A 43 kg slurry pump is lifted off its machine by two hinged loops, one on each side. 120 loops a year.

- Each loop is joined to a plain pin of 304 stainless steel, 7.9 mm across and 42 mm long, which turns in a lug. The lug is 18 mm wide and round, 12 mm in radius about the pin.
- The loop hangs down when not in use. The pump's side is 9 mm behind the pin's axis, and screw heads begin 131 mm below it.
- A crane hook or a gloved hand must enter: at least 70 mm wide at the grip, and 55 mm clear beyond the lug.
- Two loops normally share the load. One must hold it alone, 420 N, without opening.
- Permanently wet, unpainted.

An open hook of rod would straighten under load. So the rod is bent to a closed shape, and both ends are welded to the underside of the pin. It can't open unless a weld breaks.

The rod is 304 stainless, 7.9 mm thick, which needs no paint and leaves 5 mm to the pump's side. The legs start 32 mm apart, so they pass the lug with 3 mm on each side. They run straight for 11 mm, then spread along lines that meet the grip 104 mm apart, 84 mm below the pin. With the corners rounded, that gives just under 80 mm of width and 68 mm beyond the lug. Bends are 12 mm in radius on the centre line.

With both loops in use, the grip bends with at most 210 × 104 / 4 / 49 mm³ = 111 MPa. One loop alone sees between 111 MPa with stiff corners and 222 MPa with free ones. The latter is near yield, so the first loops get a proof load.

CAD program (FreeCAD, mm):

```python
"""Lifting loop."""

import math

import FreeCAD as App
import Part
from FreeCAD import Vector

LOOP_WIRE, LOOP_TOP, LOOP_KNEE, LOOP_FOOT, LOOP_H, LOOP_BEND = 7.938, 32, 18, 104, 84, 12


def bent_rod(corners, d, radius):
    points = [Vector(x, 0, z) for x, z in corners]
    edges = []
    start = points[0]
    for before, corner, after in zip(points, points[1:], points[2:]):
        u = (before - corner).normalize()
        v = (after - corner).normalize()
        half = u.getAngle(v) / 2
        inward = (u + v).normalize()
        setback = radius / math.tan(half)
        bend_start = corner + u * setback
        bend_mid = corner + inward * (radius / math.sin(half) - radius)
        bend_end = corner + v * setback
        edges.append(Part.LineSegment(start, bend_start).toShape())
        edges.append(Part.Arc(bend_start, bend_mid, bend_end).toShape())
        start = bend_end
    edges.append(Part.LineSegment(start, points[-1]).toShape())
    path = Part.Wire(edges)
    profile = Part.Wire([Part.makeCircle(d / 2, points[0], points[1] - points[0])])
    return path.makePipeShell([profile], True, False)


LOOP_SIDE = [(LOOP_TOP / 2, -LOOP_WIRE / 2), (LOOP_TOP / 2, -LOOP_KNEE), (LOOP_FOOT / 2, -LOOP_H)]
LOOP_CORNERS = [*[(-x, z) for x, z in LOOP_SIDE], *LOOP_SIDE[::-1]]


def make_lifting_loop():
    """Both ends are welded under its pin, so that it can't open."""
    return bent_rod(LOOP_CORNERS, LOOP_WIRE, LOOP_BEND)


result = make_lifting_loop()
Part.show(result)
```
